Middle stage of a three-stage spur drive in a robot's forearm: a wheel on an intermediate shaft, running in oil, with up to 650 N m in both directions.

Measure along the shaft from the shoulder that the wheel is pushed against. The seat is 44.06 mm across; an inner bearing ring follows at 23 mm. The shaft has a keyway 12 wide, 5 deep and 20 long, for a key 8 high. The mating pinion has 18 teeth of module 2.5, 20°, shifted by +0.2, and covers −1 to 23 mm. The centres are 110 mm apart. We want a reduction of about 3.9 and 0.05 mm of play.

The shaft is built up on the bench; it can be cooled in dry ice. We make 300 drives a year with one such wheel each.

With 110 mm between centres and module 2.5 there are 88 teeth to share, so this wheel gets 70, shifted by −0.2. The tooth force is 650 / 0.0875 = 7.4 kN. A face of 20 mm carries it in case-hardened 16MnCr5 with ground flanks, and stays inside the pinion's width.

The hub, 58 mm across, is 23 mm long and fills the space between shoulder and bearing ring, so the wheel cannot wander. The web is left solid at the full 20 mm: the wheel is one plain turned disc before hobbing, at about 3.5 kg.

The bore is 44 mm, 0.06 under the seat. That is 1.4 per mille, which a wheel at 150 °C and a shaft in dry ice open up with room to spare, without softening the teeth. Friction then holds about 1,100 N m, and the key in its broached slot is a back-up.

The part in build123d (millimetres):

```python
"""Axis 4 layshaft wheel, about z: the shoulder that it is pushed against lies at z = 47, the inner bearing ring at z = 70."""

import math
from typing import NamedTuple
from build123d import *

WAYS = {"+x": (1, 0, 0), "-x": (-1, 0, 0), "+y": (0, 1, 0), "-y": (0, -1, 0), "+z": (0, 0, 1), "-z": (0, 0, -1)}
PITCH = {3: 0.5, 4: 0.7, 5: 0.8, 6: 1, 8: 1.25, 10: 1.5, 12: 1.75, 16: 2}


def polar(r, angle, centre=(0, 0)):
    return centre[0] + r * math.cos(math.radians(angle)), centre[1] + r * math.sin(math.radians(angle))


def ring(r, count, start=0, centre=(0, 0)):
    return [polar(r, start + 360 * k / count, centre) for k in range(count)]


def point(axis, level, spot=(0, 0)):
    """A spot is (y, z) across x, (x, z) across y and (x, y) across z."""
    u, v = spot
    return {"x": (level, u, v), "y": (u, level, v), "z": (u, v, level)}[axis[-1]]


class Seat(NamedTuple):
    """A round machined face or bore, open toward side; lead is the chamfer at its mouth, island the diameter of a stud that stays in its middle."""
    side: str
    floor: float
    spot: tuple
    d: float
    deep: float
    lead: float = 0
    island: float = 0


class Flat(NamedTuple):
    """A milled face between two corners, open toward side."""
    side: str
    floor: float
    low: tuple
    high: tuple
    deep: float = 6


class Keyway(NamedTuple):
    """A DIN 6885 keyway in the +x side of a shaft, from z = start to end."""
    floor: float
    wide: float
    start: float
    end: float


class Drill(NamedTuple):
    """A hole that is drilled, tapped (deep is the thread's length) or reamed."""
    at: tuple
    out: tuple
    d: float
    deep: float
    kind: str = "drill"
    through: bool = False
    fine: float = 0

    @property
    def pitch(self):
        return self.fine or PITCH[self.d]

    @property
    def core(self):
        return {"drill": self.d, "ream": self.d - 0.2}.get(self.kind) or round(self.d - self.pitch + 0.01, 1)

    @property
    def drilled(self):
        return self.deep + (0 if self.through or self.kind == "drill" else 2 if self.kind == "ream" else 2 * self.pitch)


def drills(side, level, spots, d, deep, kind="drill", through=False, fine=0):
    return [Drill(point(side, level, spot), WAYS[side], d, deep, kind, through, fine) for spot in spots]


class Teeth(NamedTuple):
    """Involute spur teeth, 20 degrees, from z = start to end."""
    module: float
    count: int
    shift: float
    start: float
    end: float
    thinned: float = 0.025  # half the backlash of its mesh

    @property
    def r(self):
        return self.module * self.count / 2

    @property
    def tip(self):
        return self.r + self.module * (1 + self.shift)

    @property
    def root(self):
        return self.r - self.module * (1.25 - self.shift)


TOOLING = 7
PINION_TEETH = {4: Teeth(2.5, 18, 0.2, 46, 70), 5: Teeth(2.5, 14, 0.3, 51, 96)}  # each ends on its shaft's outer bearing
LAY_WHEEL_TEETH = {4: Teeth(2.5, 70, -0.2, 48, 68), 5: Teeth(2.5, 86, -0.3, 52, 94)}
LAY_PINION_TEETH = {4: Teeth(3, 19, 0.2, 1, 47), 5: Teeth(4, 23, 0, 1, 50)}
LAY_SEAT, LAY_KEY, LAY_HUB = {4: 44, 5: 50}, {4: (12, 8, 5, 20), 5: (14, 9, 5.5, 40)}, 58
LAY_WHEEL_POCKET = (86, 186, 66)
CUT = Mode.SUBTRACT


def outline(corners):
    """A closed sketch through corners (u, v) or (u, v, radius)."""
    spots, ends = [Vector(c[0], c[1]) for c in corners], []
    for k, corner in enumerate(corners):
        back, ahead = (spots[k - 1] - spots[k]).normalized(), (spots[(k + 1) % len(spots)] - spots[k]).normalized()
        leg = corner[2] / math.tan(math.radians(back.get_angle(ahead)) / 2) if len(corner) > 2 else 0
        ends.append((spots[k] + back * leg, -back, spots[k] + ahead * leg))
    return joined(ends)


def belt(circles, inset=0):
    """A sketch drawn anticlockwise round circles (u, v, r), as a belt runs; a negative radius bends it inward."""
    spans = []
    for (u0, v0, r0), (u1, v1, r1) in zip(circles, circles[1:] + circles[:1]):
        turn = math.degrees(math.atan2(v1 - v0, u1 - u0) + math.asin((r0 - r1) / math.hypot(u1 - u0, v1 - v0))) - 90
        spans.append((Vector(polar(r0 - inset, turn, (u0, v0))), Vector(polar(r1 - inset, turn, (u1, v1)))))
    return joined([(before[1], before[1] - before[0], after[0]) for before, after in zip(spans[-1:] + spans, spans)])


def joined(bends):
    """A face from bends (start, direction, end) and the straights between them."""
    edges = []
    for (start, way, end), (following, _, _) in zip(bends, bends[1:] + bends[:1]):
        if (end - start).length > 1e-6:
            edges.append(Edge.make_tangent_arc(start, way, end))
        edges.append(Edge.make_line(end, following))
    return Face(Wire(edges))


def oblong(low, high, r=0):
    corners = [(low[0], low[1]), (high[0], low[1]), (high[0], high[1]), (low[0], high[1])]
    return outline([(*c, r) for c in corners] if r else corners)


def slot(a, b, r):
    return belt([(*a, r), (*b, r)])


def chamfered(profile):
    """The points of a turned profile whose corners are (r, z) or (r, z, chamfer)."""
    points = []
    for k, corner in enumerate(profile):
        if len(corner) == 2:
            points.append(corner)
            continue
        for other in (profile[k - 1], profile[(k + 1) % len(profile)]):
            share = corner[2] / math.dist(corner[:2], other[:2])
            points.append(tuple(c + (o - c) * share for c, o in zip(corner[:2], other[:2])))
    return points


def across(axis, level):
    """The sketch plane across an axis."""
    return {"x": Plane.YZ.offset(level), "y": Plane.XZ.offset(-level), "z": Plane.XY.offset(level)}[axis[-1]]


def facing(at, out):
    """The plane at a point whose z points out."""
    out = Vector(out).normalized()
    return Plane(Vector(at), x_dir=Vector(0, 1, 0) if abs(out.X) > 1e-6 else Vector(1, 0, 0), z_dir=out)


def prism(sketch, axis, start, end, mode=Mode.ADD):
    extrude(across(axis, start) * sketch, end - start, dir=WAYS["+" + axis], mode=mode)


def spin(profile, axis="z", spot=(0, 0), mode=Mode.ADD):
    """A revolve of corners (r, level) or (r, level, radius)."""
    origin, way = point(axis, 0, spot), Vector(WAYS["+" + axis])
    radial = Vector(0, 0, -1) if axis != "z" else Vector(1, 0, 0)
    revolve(Plane(origin, x_dir=radial, z_dir=radial.cross(way)) * outline(profile), Axis(origin, way), mode=mode)


def tool(cut):
    """The room that a seat, flat, keyway or hole takes out."""
    if isinstance(cut, Flat):
        return Solid.extrude(across(cut.side, cut.floor) * oblong(cut.low, cut.high), Vector(WAYS[cut.side]) * cut.deep)
    if isinstance(cut, Keyway):
        return Solid.extrude(across("x", cut.floor) * slot((0, cut.start + cut.wide / 2), (0, cut.end - cut.wide / 2), cut.wide / 2), (cut.wide, 0, 0))
    r = cut.d / 2
    if isinstance(cut, Seat):
        place = facing(point(cut.side, cut.floor, cut.spot), WAYS[cut.side])
        profile = [(0, 0), (r, 0), (r, cut.deep - cut.lead), *([(r + cut.lead, cut.deep)] if cut.lead else []), (0, cut.deep)]
        if stud := cut.island / 2:
            profile = [(stud, 0), (r, 0), (r, cut.deep), *([(stud - cut.lead, cut.deep)] if cut.lead else []), (stud, cut.deep - cut.lead)]
    else:
        place, core = facing(cut.at, cut.out), cut.core / 2
        step = [(core, -cut.deep), (core, -cut.drilled)] if cut.drilled > cut.deep else []
        profile = [(0, 0), (r, 0), (r, -cut.deep), *step, (0, -cut.drilled - (0 if cut.through else core * math.tan(math.radians(31))))]
    return place.location * Solid.revolve(Plane.XZ * outline(profile), 360, Axis.Z)


def machine(cuts):
    """Seats and faces first, then the holes."""
    for holes in (False, True):
        if tools := [tool(cut) for cut in cuts if isinstance(cut, Drill) == holes]:
            add(tools, mode=CUT)


def toothed(gear, over=0):
    """The outline of a spur gear, with a tooth on +x."""
    pressure = math.radians(20)
    base, tip = gear.r * math.cos(pressure), gear.tip + over
    half = (math.pi / 2 + 2 * gear.shift * math.tan(pressure) - gear.thinned / gear.module) / gear.count + math.tan(pressure) - pressure
    start = max(base, gear.root)
    flank = [(r, math.degrees(half - math.tan(a := math.acos(base / r)) + a)) for r in (start, start + 0.4 * (tip - start), tip)]
    fillet = math.degrees(0.35 * gear.module / gear.root) if base > gear.root else 0
    foot, edges = flank[0][1] + fillet, []
    for k in range(gear.count):
        middle, following = 360 * k / gear.count, 360 * (k + 1) / gear.count
        up, down = [Vector(polar(r, middle - a)) for r, a in flank], [Vector(polar(r, middle + a)) for r, a in flank[::-1]]
        feet = [Vector(polar(gear.root, a)) for a in (middle - foot, middle + foot, following - foot)]
        tooth = [Edge.make_three_point_arc(*up), Edge.make_line(up[2], down[0]), Edge.make_three_point_arc(*down)]
        if fillet:
            knees = [Vector(polar(gear.root + 0.14 * gear.module, middle + way * (flank[0][1] + fillet / 3))) for way in (-1, 1)]
            tooth = [Edge.make_three_point_arc(feet[0], knees[0], up[0]), *tooth, Edge.make_three_point_arc(down[2], knees[1], feet[1])]
        edges += tooth
        edges.append(Edge.make_line(feet[1], feet[2]))
    return Face(Wire(edges))


def lay_wheel(axis):
    wheel, bore, start, end = LAY_WHEEL_TEETH[axis], LAY_SEAT[axis] / 2, LAY_PINION_TEETH[axis].end, PINION_TEETH[axis].end
    return [(bore, start, 1), (LAY_HUB / 2, start), (LAY_HUB / 2 + 2, wheel.start), (wheel.tip, wheel.start), (wheel.tip, wheel.end), (LAY_HUB / 2 + 2, wheel.end), (LAY_HUB / 2, end), (bore, end, 0.5)]


def pocket(size, wheel):
    """The ring that is milled out of a wheel between hub and rim."""
    inner, outer, floor = size
    return Seat("+z", floor, (0, 0), outer, wheel.end - floor, island=inner)


def lightened(size, wheel):
    """A wheel's pocket, and the holes round its hub by which it is screwed down, and drawn off its shaft."""
    return [pocket(size, wheel), *drills("+z", wheel.end, ring(size[0] / 2 - 6.5, 6, 30), TOOLING, wheel.end - wheel.start, through=True)]


LAY_KEY_Z = {axis: (PINION_TEETH[axis].end - 1.5 - key[3], PINION_TEETH[axis].end - 1.5) for axis, key in LAY_KEY.items()}
LAYSHAFT_CUTS = {axis: [Keyway(LAY_SEAT[axis] / 2 - key[2], key[0], *LAY_KEY_Z[axis])] for axis, key in LAY_KEY.items()}
LAY_WHEEL_CUTS = {4: [], 5: lightened(LAY_WHEEL_POCKET, LAY_WHEEL_TEETH[5])}
LAY_KEYWAY = {axis: (key[0], LAYSHAFT_CUTS[axis][0].floor + key[1] + 0.3) for axis, key in LAY_KEY.items()}
axis = 4
profile = lay_wheel(axis)
cuts = LAY_WHEEL_CUTS[axis]
teeth = [LAY_WHEEL_TEETH[axis]]
keyway = LAY_KEYWAY[axis]

with BuildPart() as piece:
    spin(chamfered(profile))
    for gear in teeth:
        prism(Face(Wire.make_circle(gear.tip + 2), [toothed(gear, 0.1).outer_wire()]), "z", gear.start, gear.end, CUT)
    if keyway:
        prism(oblong((0, -keyway[0] / 2), (keyway[1], keyway[0] / 2)), "z", min(c[1] for c in profile), max(c[1] for c in profile), CUT)
    machine(cuts)

result = piece.part
```
